Four quadcopter arms are gripped at their roots between a threaded plate above and this plate below, against which the screw heads, 5.7 mm across, are tightened. Measured from the aircraft's centre, with x across and y aft, M3 screws pass at (±32, ±37), (±33.5, ±14), (33.5, 29.5), (-34.8, 20.7) and (±15.25, ±15.25), and the arm roots reach 40 mm to either side. At full thrust each arm puts about 800 N into the plate's plane, through two screws on a front arm; 150 plates are needed a year, for outdoor use.

This plate carries force in its own plane and holds no threads, so it can be a hard alloy. If the two screws of a front arm took all 800 N, they would press on their holes with 800 / (2 x 3 x 2) = 67 MPa, which 2 mm of 7075-T6 bears easily.

All fourteen holes are 3.2 mm, a clearance for M3. The plate ends soon after the outermost screws: four lobes reach out over the arm roots, and the front and rear edges stop 38 mm from the centre between them.

Three rounded slots lighten the middle, with 5 mm webs between them. It is routed from flat plate and anodised black.

The model, in CadQuery:

```python
"""Sandwich plate."""

import cadquery as cq

CORNERS = [(1, -1), (-1, -1), (-1, 1), (1, 1)]
SANDWICH_T = 2
M3_HOLE = 3.2


def four(x, y, about=0):
    """Four points round a place on the centre line."""
    return [(sx * x, about + sy * y) for sx, sy in CORNERS]


def whole(half):
    """An outline from its right half, front to back."""
    return [*half, *[(-x, y, r) for x, y, r in reversed(half) if x]]


STACK = 30.5  # 30.5 x 30.5 flight stack pattern
STACK_HOLES = four(STACK / 2, STACK / 2)
ROOT_BOLTS = [(32, 37), (33.5, 14)]
THIRD_BOLTS = [(33.5, 29.5), (-34.8, 20.7)]  # each rear arm has a third bolt
ARM_BOLTS = [p for bolt in ROOT_BOLTS for p in four(*bolt)] + THIRD_BOLTS
SIDE_X = 40
ROOT_LOBE = [(SIDE_X, 30, 6), (43.5, 36.5, 2), (33.5, 48.5, 2)]
SANDWICH_OUTLINE = whole([(18, -38, 8), *[(x, -y, r) for x, y, r in reversed(ROOT_LOBE)], *ROOT_LOBE, (18, 38, 8)])
SANDWICH_SLOTS = [(0, 0, 24, 18), (0, 25, 16, 14), (0, -25, 16, 14)]


def plate(corners, thickness):
    """A plate through corners (x, y, radius)."""
    body = cq.Workplane("XY").polyline([c[:2] for c in corners]).close().extrude(thickness)
    for x, y, radius in corners:
        corner = cq.selectors.NearestToPointSelector((x, y, thickness / 2))
        body = body.edges("|Z").edges(corner).fillet(radius)
    return body


part = plate(SANDWICH_OUTLINE, SANDWICH_T)

for x, y, length, width in SANDWICH_SLOTS:
    part = (
        part.faces(">Z")
        .workplane(origin=(0, 0, 0))
        .pushPoints([(x, y)])
        .slot2D(length, width, 90)
        .cutThruAll()
    )

result = (
    part.faces(">Z")
    .workplane(origin=(0, 0, 0))
    .pushPoints([*ARM_BOLTS, *STACK_HOLES])
    .hole(M3_HOLE)
)
```
